The owner sets the cutting height with this knob, in a shallow well under a lid that is not watertight. Gloved and wet hands use it, sometimes roughly: allow 2 N m against the end stops.

Heights in mm above the well's floor, on the knob's axis:

- Shaft stub: 8 x 10 with corners rounded 3, tapering to 7.76 x 9.76 at its top, which is at 12, with a pilot hole for a 3.5 mm screw. In the middle setting its 10 mm width points at the post.
- A fixed post, 9 in diameter, stands 17 from the axis. Its top is at 11.7. A sprung 5 mm ball in it pushes up with about 8 N, and should rest with its centre at 11.
- There are nine settings, 36 degrees apart. Each must be felt, and must hold against 0.1 N m from the shaft. Beyond the first and the last, the knob must stop.
- Free space: radius 33, height 20.

The floor has a tick for each setting, the middle one in line with the post. 30,000 a year.

The post already stands under the knob, so it can serve both the clicks and the stops. Everything else is then one moulding, in ASA for the sun.

The knob is a cup 54 mm across and 17 mm high with a 2.5 mm wall, starting 1 mm above the floor. Twenty ribs on the rim give a wet glove its hold, and a raised pointer reads the ticks.

Inside, a ring at 17 mm radius has nine V notches. The ball must climb flanks of about 51 degrees, so it holds roughly 8 x 1.25 x 17 = 170 N mm, above the 100 asked.

Two radial ribs, 2.8 mm thick, reach down to 6.5 mm and overlap the post by 5.2 mm. They stand 164.5 degrees each side of the middle notch: 144 for the four settings, and 20.5 for half the post and half the rib. They touch it 17 x cos 20.5 = 15.9 mm from the axis, so at 2 N m they meet it with 2,000 / 15.9 = 126 N. Their outer ends join the rim, which supports them. An 8 x 10 socket with rounded corners takes the stub, and the screw's head is sunk.

The part in FreeCAD (millimetres):

```python
"""Height knob, in its middle setting. Its axis is the z axis, the well's floor is at z = 240, and the post stands toward +y."""

import math
import FreeCAD as App
import Part
from FreeCAD import Vector

THIN = 2.5
DRAFT = math.tan(math.radians(1))
SIDES = (1, -1)
SCREW = {2.9: (2.3, 3.3, 6.0), 3.5: (2.8, 3.9, 7.0), 4.2: (3.3, 4.6, 8.4)}
CUT = 40
CUT_HIGH = 60
KNOB_R = 27
KNOB_Z = (241, 258)
CAM_STEP = 36
CAM_PITCH = 5 * 360 / CAM_STEP
CAM_TURN = (CUT_HIGH - CUT) * 360 / CAM_PITCH
KNOB_STOP_T = 2.8
CAM_TOP, CAM_STUB = 252, (10, 8)  # the shaft's stub: height of its top, and its two widths
DETENT_R = 17
DETENT_Z = 252.5
NOTCH = 2
ORIGIN, AXIS = Vector(0, 0, 0), Vector(0, 0, 1)


def oblong(u0, u1, v0, v1, radius, level, inset):
    """A closed wire of lines and corner arcs at a level, with its edges moved inward."""
    u0, u1, v0, v1 = u0 + inset, u1 - inset, v0 + inset, v1 - inset
    if not radius:
        return Part.makePolygon([Vector(u, v, level) for u, v in [(u0, v0), (u1, v0), (u1, v1), (u0, v1), (u0, v0)]])
    r = max(radius - inset, 0.5)
    stops = []
    for u, v, start in [(u0 + r, v0 + r, 180), (u1 - r, v0 + r, 270), (u1 - r, v1 - r, 0), (u0 + r, v1 - r, 90)]:
        angles = [math.radians(start + turn) for turn in (0, 45, 90)]
        stops.append([Vector(u + r * math.cos(a), v + r * math.sin(a), level) for a in angles])
    edges = []
    for k, stop in enumerate(stops):
        edges.append(Part.Arc(*stop).toShape())
        edges.append(Part.LineSegment(stop[2], stops[(k + 1) % 4][0]).toShape())
    return Part.Wire(edges)


def stack(sizes, levels):
    """A drafted body: one outline lofted through levels (w, inset), its straight walls kept as true planes."""
    loft = Part.makeLoft([oblong(*sizes, w, inset) for w, inset in levels], True, True)
    shell = Part.Shell([Part.Face(face.OuterWire) if face.findPlane(1e-6) else face for face in loft.Faces])
    shell.sewShape()
    return Part.Solid(shell)


def turned(profile):
    """A body of revolution from points (radius, height)."""
    points = [Vector(r, 0, h) for r, h in profile]
    return Part.Face(Part.makePolygon(points + points[:1])).revolve(ORIGIN, AXIS, 360)


def rod(diameter, start, end, taper):
    """A cone whose radius changes by taper for each millimetre from start toward end."""
    return Part.makeCone(diameter / 2, diameter / 2 + taper * (end - start), end - start, Vector(0, 0, start))


def knob_body(inset=0):
    z0, z1 = KNOB_Z
    return turned([(0, z0 - inset), (KNOB_R - inset, z0 - inset), (KNOB_R - 0.8 - inset, z1 - 1.5 - inset * 0.6), (KNOB_R - 2.3 - inset * 0.6, z1 - inset), (0, z1 - inset)])


z0, z1 = KNOB_Z
stop = CAM_TURN + math.degrees(math.asin((4.55 + KNOB_STOP_T / 2) / DETENT_R))

knob = knob_body().cut(knob_body(THIN))

rib = rod(3, z0, z1 - 2, -2 * DRAFT).translated(Vector(KNOB_R - 0.7, 0, 0))
ribs = [rib.rotated(ORIGIN, AXIS, 90 + k * 360 / 20) for k in range(20)]  # grip ribs
pointer = stack((-1, 1, 9, KNOB_R - 3, 0.6), [(z1 - 0.5, 0), (z1 + 0.8, 0.2)])  # pointer
hub = rod(14, z0 + 2, z1 - 1, DRAFT)
ring = turned([(DETENT_R - 1.1, DETENT_Z), (DETENT_R + 1.1, DETENT_Z), (DETENT_R + 1.2, z1 - 1), (DETENT_R - 1.2, z1 - 1)])
knob = knob.multiFuse(ribs + [pointer, hub, ring]).removeSplitter()

corners = [(-NOTCH * 1.2, DETENT_Z - 0.5), (NOTCH * 1.2, DETENT_Z - 0.5), (0, DETENT_Z + 2.5), (-NOTCH * 1.2, DETENT_Z - 0.5)]
notch = Part.Face(Part.makePolygon([Vector(DETENT_R - 3, y, z) for y, z in corners])).extrude(Vector(6, 0, 0))
for k in range(-4, 5):
    knob = knob.cut(notch.rotated(ORIGIN, AXIS, 90 + k * CAM_STEP))

end_stop = stack((11, KNOB_R - 2, -KNOB_STOP_T / 2, KNOB_STOP_T / 2, 0), [(DETENT_Z - 6, 0.05), (z1 - 1, -0.1)])
knob = knob.multiFuse([end_stop.rotated(ORIGIN, AXIS, 90 + side * stop) for side in SIDES]).removeSplitter()  # end stops

stub = stack((-CAM_STUB[1] / 2, CAM_STUB[1] / 2, -CAM_STUB[0] / 2, CAM_STUB[0] / 2, 3), [(z0, -0.12), (CAM_TOP, 0.02)])
knob = knob.cut(stub)
knob = knob.cut(rod(8, CAM_TOP + 2.5, z1 + 1, DRAFT))
knob = knob.cut(Part.makeCylinder(SCREW[3.5][1] / 2, z1 - z0, Vector(0, 0, z0)))

result = knob.removeSplitter()
Part.show(result)
```
